Operators turn a jack's level screw with this loose hand crank. It hangs in an eye on the screw's end and lifts off. One per stand, 200 a year.

The datum is the eye's cross bar, 8 mm thick. The eye's opening is 12 mm wide and 19 mm long. With the jack at its lowest, the stand's side frame reaches 213 mm out from the bar, and a rail lies 65 mm below the screw's axis. The crank has to turn full circles there.

Turning takes 4.7 N m at worst, and the operator's hand should feel less than 60 N. A strong person may put 16 N m on it when something jams, and it mustn't stay bent. The handle gets a free-turning grip 85 mm long, with an end cap that takes another 4.5 mm.

An arm that needs only 60 N at 4.7 N m is at least 78 mm long. I take 105 mm, which gives 45 N. That is more than the 65 mm above the rail, so the arm has to swing outside the frame. The first corner therefore starts 225 mm from the eye's bar, 12 mm past the frame's side.

Rod of 8 mm passes through the 12 mm opening. At 16 N m its bending stress is 16,000 / 50.3 = 318 MPa, too much for plain mild steel. So it is C45, bent soft, then hardened in oil and tempered to 30 HRC, and painted.

The hook is a 160 degree bend that hangs loosely round the bar and presses on both sides of the eye when turned. A short counter-bend brings the shaft in line with the hook's middle, so the crank runs nearly true. All bends have a 15 mm centre-line radius, for one bending tool. The handle's straight is 88 mm; the grip's last 2 mm run onto the start of the bend.

The part in CadQuery (millimetres):

```python
"""Crank."""

from math import cos, radians, sin
import cadquery as cq

CRANK_D, CRANK_R, HOOK_LEG, HOOK_ANGLE, NECK_ANGLE = 8, 15, 26, 160, 38
SHAFT_L, THROW_L, THROW_ANGLE, HANDLE_L = 196, 85, 76, 88
NECK_L = CRANK_R * (2 * cos(radians(NECK_ANGLE)) - 1) / sin(radians(NECK_ANGLE))
CRANK_PATH = [(HOOK_LEG, HOOK_ANGLE), (NECK_L, -NECK_ANGLE), (SHAFT_L, -THROW_ANGLE), (THROW_L, THROW_ANGLE), (HANDLE_L, 0)]
HOOK_HEADING = 180 + NECK_ANGLE - HOOK_ANGLE


def polar(radius, angle):
    return radius * cos(radians(angle)), radius * sin(radians(angle))


def crank_path(start):
    """The centre line in the xy plane, from the hook's tip; the origin is the middle of the hook."""
    heading = HOOK_HEADING
    path = cq.Workplane("XY").moveTo(start.x, start.y)
    for length, angle in CRANK_PATH:
        path = path.line(*polar(length, heading))
        if angle:
            chord = 2 * CRANK_R * sin(radians(abs(angle) / 2))
            path = path.tangentArcPoint(polar(chord, heading + angle / 2), relative=True)
            heading += angle
    return path


start = cq.Vector(*polar(CRANK_R, HOOK_HEADING - 90)) - cq.Vector(*polar(HOOK_LEG, HOOK_HEADING))
path = crank_path(start)

result = (
    cq.Workplane(cq.Plane(origin=start, xDir=(0, 0, 1), normal=(*polar(1, HOOK_HEADING), 0)))
    .circle(CRANK_D / 2)
    .sweep(path)
)
```
